Two finger-pushed stems in this part steer and meter a pipette controller's air. Depths run from the lower valve's front face; the upper valve is parallel, 21.47 mm above and 3.79 mm further forward. Each stem moves 5 mm inward. Its 3.94 mm head has a shoulder 10 mm deep at rest, which must stop there against 3.8 N. Its O-rings, 1 mm thick in 2.35 mm grooves, rest 2.3 mm ahead of the face and 11.2 mm deep. Ahead of a 2.4 mm waist, its 3.46 mm land ends 2.5 mm deep at rest and must throttle the upper vent from 1.2 mm of travel.

Behind the stems, both valves share the pipette's line. Each must open gradually to its pump port, the lower from 0.5 mm of travel, the upper from 1.9. Its front vent must close at 3.3 and 4.1 mm. Springs 8.5 mm across bear on the fronts. Three hoses of 2.5 mm bore attach: pump hoses downward, the upper one passing the lower valve, and the pipette's upward. A screwed cover closes the back, 17.1 mm deep. 10,000 a year.

Acetal slides well against greased rings and cuts cleanly, so the block is moulded, its ports drilled and its bores reamed last, which clears the burrs.

Two 9 mm tubes stand on a plate 15 mm wide and 3.5 mm thick. Each rear bore is 4 mm, squeezing the O-ring about 17%. Ahead of it a 3.5 mm throat leaves a ledge 0.25 mm wide all round, which stops the stem's head. The pump port opens into this throat, where no ring passes.

A V-groove in the rear bore meters the air. It starts 0.5 or 1.9 mm behind the resting ring's centre and deepens to 0.6 mm at full travel. The vent mouth is 4.8 mm wide, so the front ring hangs free until it meets the taper into its 4 mm seat.

Hose barbs have a 3.25 mm crest for the 2.5 mm hose. The upper pump barb leans 24° to send its hose past the lower tube. Four 1.35 mm pilots take the cover's screws.

CAD program (OpenSCAD, mm):

```openscad
// Valve block. Z runs forward along the lower valve's axis, whose front face lies at z = -14.5; y runs up to the upper valve.

$fn = 96;

DRAFT = 0.6;
TILT = 10;
TRIGGER_PITCH = 21.8;
TRAVEL = 5;
POST_Z = -9.5;
BORE = 4;
THROAT = 3.5;
TUBE_D = 9;
PORT_Z = -23.3;
LEDGE_Z = -24.5;
VENT_SEATS = [-16.2, -17];
THROAT_MOUTHS = [-21.7, -18.2];
BLEED_FROM = [0.5, 1.9];
BLEED_DEEP = 0.6;
RINGS = [-12.2, -25.7];
BLOCK_BACK = -31.6;
BLOCK_T = 3.5;
BLOCK_W = 15;
LINE_Z = -33.5;
BARB_LEAN = 24;
BARB_FOOT = [2.2, 4.7, 3];
COVER_SCREW = [5.4, 4.6];
BARB_L = 5.5;
BARB_SHANK = 2.75;
BARB_CREST = 3.25;
BARB_TIP = 2.3;
BARB_BORE = 1.2;
BARB_DRILLED = 10.2;
BLOCK_FRONT = POST_Z - TRAVEL;
VALVE_PITCH = TRIGGER_PITCH * cos(TILT);
VALVE_LEAD = TRIGGER_PITCH * sin(TILT);
SMALL_PILOT = 1.35;
AXES = [[0, 0, 0], [0, VALVE_PITCH, VALVE_LEAD]];
COVER_SCREWS = [for (side = [-1, 1], y = [COVER_SCREW[1], VALVE_PITCH - COVER_SCREW[1]]) [side * COVER_SCREW[0], y]];
eps = 0.01;

module at_blow_barb() {
    translate([0, -TUBE_D / 2, PORT_Z]) rotate([90, 0, 0]) children();
}

module at_suck_barb() {
    translate(AXES[1]) rotate([0, 0, BARB_LEAN]) at_blow_barb() children();
}

module at_line_barb() {
    translate(AXES[1]) translate([0, BLOCK_W / 2, LINE_Z]) rotate([-90, 0, 0]) children();
}

module at_barbs() {
    at_blow_barb() children();
    at_suck_barb() children();
    at_line_barb() children();
}

// A solid about Z through [radius, z] points.
module turned(profile) {
    rotate_extrude() polygon(profile);
}

// A hose barb along Z, sunk by its root.
module barb(root) {
    shank = BARB_SHANK / 2;
    shoulder = BARB_L - 2.3;
    turned([[0, -root], [shank, -root], [shank, shoulder - 0.15], [BARB_CREST / 2, shoulder],
            [BARB_TIP / 2, BARB_L], [0, BARB_L]]);
}

// The block's outline, narrowing toward the front.
module block_plate(taper) {
    hull()
        for (y = [0, VALVE_PITCH])
            translate([0, y, BLOCK_BACK])
                cylinder(h = BLOCK_T, r1 = BLOCK_W / 2, r2 = BLOCK_W / 2 - BLOCK_T * tan(taper));
}

// Each a vent with its ring's seat, the throat with the pump's port, the ledge that keeps the stem in, the sealing bore and the line's chamber.
module valve_bores() {
    r = BORE / 2;
    throat = THROAT / 2;
    back = BLOCK_BACK - VALVE_LEAD;
    lean = tan(DRAFT);
    for (i = [0, 1]) {
        seat = VENT_SEATS[i];
        mouth = THROAT_MOUTHS[i];
        start = BLEED_FROM[i];
        translate(AXES[i]) {
            turned([[0, BLOCK_FRONT + eps], [r + 0.42, BLOCK_FRONT + eps], [r + 0.42, BLOCK_FRONT],
                    [r + 0.4, seat + 1.5], [r, seat], [r - (seat - mouth) * lean, mouth + 0.5],
                    [throat, mouth], [throat, LEDGE_Z], [r, LEDGE_Z], [r, BLOCK_BACK + 0.6],
                    [r + 0.3, BLOCK_BACK], [3.4, BLOCK_BACK - 1], [3.5, back],
                    [3.5, back - eps], [0, back - eps]]);
            // The rear ring never leaves its bore: a V-groove that deepens under it meters the air.
            length = TRAVEL - start + 2.3;
            translate([r, 0, RINGS[1] - start])
                rotate([0, -atan(BLEED_DEEP / (TRAVEL - start)), 0])
                    rotate([0, 0, 135])
                        translate([0, 0, 1 - length])
                            cube([1.5, 1.5, length]);
        }
    }
}

// The valve block before its barbs are drilled and its bores cut.
module valve_blank() {
    difference() {
        union() {
            block_plate(1);
            for (axis = AXES)
                translate([axis.x, axis.y, BLOCK_BACK])
                    cylinder(h = axis.z + BLOCK_FRONT - BLOCK_BACK, r1 = TUBE_D / 2 + 0.2, r2 = TUBE_D / 2);
            at_barbs() barb(1.5);
            // a flat foot for the leaning barb
            translate(AXES[1])
                translate([0, -BARB_FOOT.y, PORT_Z - BARB_FOOT.z / 2])
                    cube(BARB_FOOT);
        }
        for (p = COVER_SCREWS)
            translate([p.x, p.y, BLOCK_BACK - eps])
                cylinder(h = BLOCK_T + 2 * eps, d = SMALL_PILOT);
    }
}

difference() {
    valve_blank();
    at_barbs()
        translate([0, 0, BARB_L - BARB_DRILLED])
            cylinder(h = BARB_DRILLED + eps, d = BARB_BORE);
    valve_bores();
}
```
